- The negative end of a three-cell toy battery: it collects the current from the last AAA cell and passes it to a soldered lead.
- All sizes are from that cell's axis.
- It sits in a 0.4 mm slot of an ABS box, 9.4 mm wide. The inside of the roof is 5.4 mm above the axis and the roof is 1.2 mm thick.
- The way out for the connection is an opening in the roof, 2.8 mm wide and 1 mm deep, centred 2.4 mm to one side.
- The lead is 28 AWG, 0.9 mm over its insulation, and its soldered joint lies above the roof.
- A bought conical spring, 0.5 mm wire and 7 mm across its first coil, bears on the cell and must be fixed to this part before it goes in.
- It carries 0.25 A, and 0.67 A for a moment.
- 200,000 a year.

The soldered joint has to lie outside the box, clear of the cell. So the plate grows a tag, 2.4 mm wide and 4 mm long, that passes up through the roof.

The plate's top edge is 5.2 mm above the axis and the roof's outer face 6.6 mm. The tag's 1 mm eye is at 7.8 mm, so its lower edge clears the roof by 0.7 mm. The bare lead hooks through it before soldering.

Stamping from 0.3 mm steel strip gives plate, tag and eye in one tool. Nickel plating protects the steel and takes solder.

The plate is 9.2 × 10.4 mm. Barbs on both edges stand 0.24 mm out and grip the slot. Two claws stand opposite each other, 3.7 mm from the axis, just outside the spring's first coil. They are curled shut over the wire, which fixes the spring and carries its current.

CAD program (CadQuery, mm):

```python
"""Minus contact."""

import cadquery as cq

STRIP, CONTACT_W, CONTACT_H, CONTACT_R, TAG_R = 0.3, 9.2, 10.4, 0.4, 0.6  # the last two: corner radii
CLAW_ROOT, CLAW_W, CLAW_L, CLAW_CURL = 3.7, 1.2, 1.8, 0.42  # two claws are lanced upright, then curled shut round a spring's first coil
BARB_L, BARB_TIP, BARB_OUT = 1.6, 0.4, 0.24  # barbs on both edges bite into the box's slots
CONE_WIRE = 0.5
TAG_AT, TAG_W, TAG_L, TAG_HOLE, TAG_EYE = 2.4, 2.4, 4, 1, 2.6  # the eye's height over the plate's edge


def claw():
    """A claw with its root at x = 0, curled shut over the wire."""
    wire, outer, inner = STRIP + CONE_WIRE / 2, CLAW_CURL + STRIP / 2, CLAW_CURL - STRIP / 2
    return (
        cq.Workplane("XZ")
        .moveTo(-STRIP / 2, STRIP / 2)
        .lineTo(STRIP / 2, STRIP / 2)
        .lineTo(STRIP / 2, wire)
        .threePointArc((-CLAW_CURL, wire + outer), (-CLAW_CURL - outer, wire))
        .lineTo(-CLAW_CURL - inner, wire)
        .threePointArc((-CLAW_CURL, wire + inner), (-STRIP / 2, wire))
        .close()
        .extrude(CLAW_W / 2, both=True)
    )


top = CONTACT_H / 2
side = CONTACT_W / 2
near, far = TAG_AT - TAG_W / 2, TAG_AT + TAG_W / 2

barbs = (
    cq.Workplane("XY")
    .polyline([
        (side, -BARB_L / 2),
        (side + BARB_OUT, -BARB_TIP / 2),
        (side + BARB_OUT, BARB_TIP / 2),
        (side, BARB_L / 2),
        (-side, BARB_L / 2),
        (-side - BARB_OUT, BARB_TIP / 2),
        (-side - BARB_OUT, -BARB_TIP / 2),
        (-side, -BARB_L / 2),
    ])
    .close()
    .extrude(STRIP)
)

solder_tag = (
    cq.Workplane("XY")
    .center(TAG_AT, top)
    .rect(TAG_W, 2 * TAG_L)
    .extrude(STRIP)
    .edges("|Z and >Y")
    .fillet(TAG_R)
)

plate = (
    cq.Workplane("XY")
    .rect(CONTACT_W, CONTACT_H)
    .extrude(STRIP)
    .edges("|Z")
    .fillet(CONTACT_R)
    .union(barbs)
    .union(solder_tag)
    # the tag's inner corners
    .edges("|Z")
    .edges(cq.selectors.BoxSelector((near - 0.1, top - 0.1, -STRIP), (far + 0.1, top + 0.1, 2 * STRIP)))
    .fillet(STRIP / 2)
    .faces(">Z")
    .workplane(origin=(TAG_AT, top + TAG_EYE, 0))
    .hole(TAG_HOLE)
)

window = cq.Workplane("XY").box(CLAW_L, CLAW_W, 2 * STRIP, centered=(False, True, False)).translate((CLAW_ROOT - CLAW_L, 0, 0))
tab = claw().translate((CLAW_ROOT, 0, 0))
for angle in (90, 270):
    plate = plate.cut(window.rotate((0, 0, 0), (0, 0, 1), angle))
    plate = plate.union(tab.rotate((0, 0, 0), (0, 0, 1), angle))

result = plate
```
